- Houses a three-way ball valve behind a control panel. Datum: the ball's centre, with the stem pointing forward through the panel.
- Ball: 16 mm. Seats: 16.8 mm, one above and one below the ball.
- Two end fittings screw in from above and below: M18 × 1, 10.8 mm long, heads seated 20 mm from the datum. Each has a 16 × 1.5 mm O-ring in a 16.1 mm groove under its head.
- Stem: 8 mm, sealed by two 5.5 × 1.5 mm O-rings. Its 10.4 mm collar ends 10.5 mm forward and must not be able to blow out.
- Third port: G1/4, to the rear.
- Panel: 1 mm steel, inner face 13 mm forward, with a 15.3 mm square hole of 2 mm corner radius. An M14 × 1 nut clamps it.
- Handle: a quarter-ring lug, 12.5 mm outside, reaches back to 20.3 mm forward. It must stop after 90 degrees, at 2 N m.
- Coolant, 100 °C, 3 bar.
- 4,000 a year.

Crossing bores, fine threads and O-ring faces call for machining, so I take brass C360, sawn from 25 × 40 mm bar.

The stem goes in from behind, through the 11.8 mm bore of the rear port. Its collar stops under the 8 mm stem bore, so pressure seats it and cannot blow it out. The ball goes in from the side, through a 17 mm chamber. The end fittings' O-rings seal in 18.5 mm bores, which squeezes them by 20%.

The thinnest wall beside those bores is about 3 mm. At 3 bar its stress is below 1 MPa, so threads set the size, not pressure.

A 15 mm square on the front face fits the panel's hole and takes the handle's torque. It is 0.8 mm high, less than the panel's 1 mm, so the nut clamps the panel and not the square.

The neck's tip is cut away over half its circle. The quarter-ring lug can swing 90 degrees in it. At 2 N m the step's face bears about 70 MPa, which brass stands.

The model, in OpenSCAD:

```openscad
// Valve body. The origin is the ball's centre; z points forward along the stem, and y points up.

$fn = 96;

G14 = 13.16;
G14_DRILL = 11.8;
G14_DEEP = 12;
BODY_W = 25;
BODY_L = 40;
BODY_LOW = -23;
SHOULDER = 13;
CHAMBER = 17;
// a square on the shoulder centres and keys the valve in the panel
KEY_W = 15;
KEY_H = 0.8;
KEY_R = 2;
NECK = 14;
NECK_THREAD = 19.5;
STOP_D = 12.5;
STOP_Z = 20;
NECK_TOP = 23;
STEM_D = 8;
COLLAR_Z = 10.5;
// lead-ins for the O-rings
STEM_LEAD = 9;
STEM_LEAD_L = 0.9;
SEAL_LEAD = 0.4;
RELIEF = 1.5;
END_THREAD = 18;
END_TAP = 10;
END_SEAL = 18.5;
END_SEAL_L = 2.5;

root = SHOULDER + KEY_H;
eps = 0.01;

// A body of revolution about z, from its [radius, z] outline.
module turned(points) {
    rotate_extrude() polygon(points);
}

module key() {
    translate([0, 0, SHOULDER - eps])
        linear_extrude(KEY_H + eps)
            offset(r = KEY_R)
                square(KEY_W - 2 * KEY_R, center = true);
}

module neck() {
    turned([
        [0, root - eps],
        [STOP_D / 2, root - eps],
        [STOP_D / 2, root + RELIEF],
        [NECK / 2, root + RELIEF],
        [NECK / 2, NECK_THREAD - 0.75],
        [STOP_D / 2, NECK_THREAD],
        [STOP_D / 2, NECK_TOP],
        [0, NECK_TOP]
    ]);
}

// the handle's lug swings in this step
module step() {
    translate([-NECK / 2, 0, STOP_Z]) cube(NECK);
}

// the G1/4 port below, and the stem's bore above it
module stem_bore() {
    turned([
        [0, BODY_LOW - eps],
        [G14 / 2, BODY_LOW - eps],
        [G14 / 2, BODY_LOW + G14_DEEP],
        [G14_DRILL / 2, BODY_LOW + G14_DEEP],
        [G14_DRILL / 2, COLLAR_Z],
        [STEM_LEAD / 2, COLLAR_Z],
        [STEM_D / 2, COLLAR_Z + STEM_LEAD_L],
        [STEM_D / 2, NECK_TOP + eps],
        [0, NECK_TOP + eps]
    ]);
}

// half of the chamber, with the thread and the seal's seat at its mouth
module end_bore() {
    mouth = BODY_L / 2;
    turned([
        [0, -eps],
        [CHAMBER / 2, -eps],
        [CHAMBER / 2, mouth - END_TAP],
        [END_THREAD / 2, mouth - END_TAP],
        [END_THREAD / 2, mouth - END_SEAL_L],
        [END_SEAL / 2, mouth - END_SEAL_L],
        [END_SEAL / 2, mouth - SEAL_LEAD],
        [END_SEAL / 2 + SEAL_LEAD + eps, mouth + eps],
        [0, mouth + eps]
    ]);
}

module body() {
    difference() {
        union() {
            translate([-BODY_W / 2, -BODY_L / 2, BODY_LOW])
                cube([BODY_W, BODY_L, SHOULDER - BODY_LOW]);
            key();
            neck();
        }
        step();
        stem_bore();
        for (way = [-1, 1])
            rotate([-90 * way, 0, 0]) end_bore();
    }
}

body();
```
